Design the gear that turns a robot's head. Heights are from the top face of the fixed neck deck, which is 3 mm thick.

- It sits on a 27.96 mm hollow shaft that has a flat, 1 mm deep, from 4 to 14 mm high.
- A servo beside it carries a brass spur gear: 40 teeth, module 1.25, 20 degrees, 8 mm wide, its lower face 18.5 mm high. The axes are 50 mm apart, and the head turns one to one with the servo.
- The servo stalls at 2 N m.
- The head turns 60 degrees each way. The deck has an arc-shaped notch for a hard stop: a round head of 7 mm that travels with the gear, 18.5 mm from the axis. With the head straight ahead, the middle of the notch lies opposite the shaft's flat.
- The neck's sleeve begins 48 mm high.
- Greased, indoors, in short gestures; 24 a year.

One to one with the servo's gear fixes 40 teeth of module 1.25 on a 50 mm pitch circle. At stall the teeth carry 2 / 0.025 = 80 N, about 20 MPa at the root of an 8 mm face, so aluminium is enough, and it runs against brass rather than against itself. The blank is turned and then hobbed on its bore, which keeps the teeth true to the shaft.

The teeth must sit 18.5 mm above the deck, so a 46 mm hub reaches down from them to 1.5 mm above it. The hub does two more jobs. An M5 set screw goes through its 9 mm wall onto the middle of the shaft's flat. An M4 thread in its underside, 18.5 mm from the axis, holds a cap screw whose head dips 2.5 mm into the deck's notch as the stop. The hub's size leaves 2.5 mm of metal on either side of that thread.

The bore is 28 mm, a close slide on the shaft.

CAD program (CadQuery, mm):

```python
"""Neck gear. Its z runs up from the underside of the neck deck, 3.04 below the deck's top face."""

import math
import cadquery as cq

SHEET = 3.04
TAP = {3: (0.5, 7), 4: (0.7, 10), 5: (0.8, 12), 6: (1, 14), 8: (1.25, 16), 10: (1.5, 20)}  # pitch, and the thread's length in a blind hole
HORN_H = 6
DECK_Z = 1152
DECK_TOP = DECK_Z + SHEET
NECK_TUBE = 28
NECK_SERVO = dict(size=(40, 20, 40), offset=10, ears=(54, 7.5, 5), holes=(48, 10))  # standard size
MODULE, TEETH, TOOTH_W, PRESSURE_ANGLE, BACKLASH = 1.25, 40, 8, 20, 0.05  # both spur gears; the backlash is off each
SPUR_D = MODULE * (TEETH + 2)
HORN_Z = DECK_TOP + sum(NECK_SERVO["ears"][1:]) + HORN_H
SPUR_HUB_D, SPUR_HUB, SPUR_SET_Z = 46, (4.5, HORN_Z - DECK_Z), 12
NECK_STOP_R = 18.5


def turned(edge=0.4):
    """The hub and the gear's blank with the bore right through, each outer corner chamfered."""
    hub, gear, bore = SPUR_HUB_D / 2, SPUR_D / 2, NECK_TUBE / 2
    bottom, step = SPUR_HUB
    top = step + TOOTH_W
    points = [
        (bore + edge, bottom),
        (hub - edge, bottom),
        (hub, bottom + edge),
        (hub, step),
        (gear - edge, step),
        (gear, step + edge),
        (gear, top - edge),
        (gear - edge, top),
        (bore + edge, top),
        (bore, top - edge),
        (bore, bottom + edge),
    ]
    return cq.Workplane("XZ").polyline(points).close().revolve(360, (0, 0, 0), (0, 1, 0))


def tapped(origin, m):
    """A blind hole up from the origin that ends in a drill's point, tapped over a length."""
    pitch, length = TAP[m]
    d, depth = m - pitch, length + 3 * pitch
    points = [(0, 0), (m / 2, 0), (m / 2, length), (d / 2, length), (d / 2, depth), (0, depth + 0.3 * d)]
    return cq.Workplane("XZ", origin=origin).polyline(points).close().revolve(360, (0, 0, 0), (0, 1, 0))


def tooth_gaps(z):
    """The gaps of an involute spur gear, with a tooth on the x axis."""
    pitch, angle = MODULE * TEETH / 2, math.radians(PRESSURE_ANGLE)
    base, root = pitch * math.cos(angle), pitch - 1.25 * MODULE
    involute = lambda a: math.tan(a) - a
    half = lambda r: (math.pi * MODULE / 2 + BACKLASH) / 2 / pitch - involute(angle) + involute(math.acos(base / r))
    upper = [(r * math.cos(half(r)), r * math.sin(half(r))) for r in (base + 0.4, pitch, SPUR_D / 2 + 0.2)]
    lower = [(x, -y) for x, y in upper]
    gap = (
        cq.Workplane("XY")
        .moveTo(*upper[0])
        .threePointArc(upper[1], upper[2])
        .lineTo(*lower[2])
        .threePointArc(lower[1], lower[0])
        .threePointArc((root, 0), upper[0])
        .close()
        .extrude(TOOTH_W)
        .val()
    )
    return (
        cq.Workplane("XY", origin=(0, 0, z))
        .polarArray(0, 180 / TEETH, 360, TEETH)
        .eachpoint(lambda loc: gap.moved(loc), True)
    )


set_screw = cq.Workplane("XZ", origin=(0, SPUR_HUB_D / 2, SPUR_SET_Z)).circle(5 / 2).extrude(12)

result = (
    turned()
    .cut(tooth_gaps(SPUR_HUB[1]))
    .cut(set_screw)
    .cut(tapped((0, -NECK_STOP_R, SPUR_HUB[0]), 4))
)
```
